An electric actuator raises the brush deck of a floor scrubber by turning a cross tube, and a pair of these parts passes its push to the tube. The tube is 30 mm in diameter. The actuator's 10 mm pin lies 85 mm from the tube's axis, and its 20 mm rod end sits between the pair, whose inner faces are 22 mm apart. The pin's shoulder is 35 mm long, centred on the rod, and must span both.

The actuator pushes or pulls with up to 2,200 N, shared by the two. They swing from 15° rearward of upright to 9° forward. A frame plate lies 132 mm above the tube's axis. Splashes reach this area. The yearly need is 800.

Each lever takes 1,100 N at 85 mm, or 94 N m, and hands it to the tube through a weld round the hole. A flat plate loaded in its own plane does this well, so it is cut by laser from 6 mm S235. Splashes would rust the bare steel, so it is painted together with the tube after welding. Two of 6 mm with the 22 mm gap make 34 mm, which the 35 mm pin spans.

The outline is widest at the tube and narrows toward the pin, as the bending does. Just above the tube it is 42 mm wide, and 1,100 N × 70 mm gives 44 MPa. The hole for the tube is 30.3 mm, a sliding fit for welding, with about 7 mm of metal round it.

The pin's hole is drilled to 10.2 mm after cutting, because the pin can turn in it under load. Bearing pressure is 18 MPa. The tip ends 99 mm from the tube's axis, well below the frame plate.

The model, in CadQuery:

```python
"""Lift lever."""

import cadquery as cq

LINK_T = 10
LINK_Y = 103
LEVER_R = 85
EAR_T = 6

LIFT_TUBE = (30, 4, LINK_Y - LINK_T)


def make_lift_lever():
    return (
        cq.Workplane("XZ")
        .polyline([(-24, -22), (24, -22), (14, LEVER_R + 14), (-14, LEVER_R + 14)])
        .close()
        .extrude(EAR_T / 2, both=True)
        .edges("|Y and <Z")
        .fillet(20)
        .edges("|Y and >Z")
        .fillet(12)
        .copyWorkplane(cq.Workplane("XZ", origin=(0, -EAR_T / 2, 0)))
        .pushPoints([(0, 0)])
        .hole(LIFT_TUBE[0] + 0.3, EAR_T)
        .pushPoints([(0, LEVER_R)])
        .hole(10.2, EAR_T)
    )


result = make_lift_lever()
```
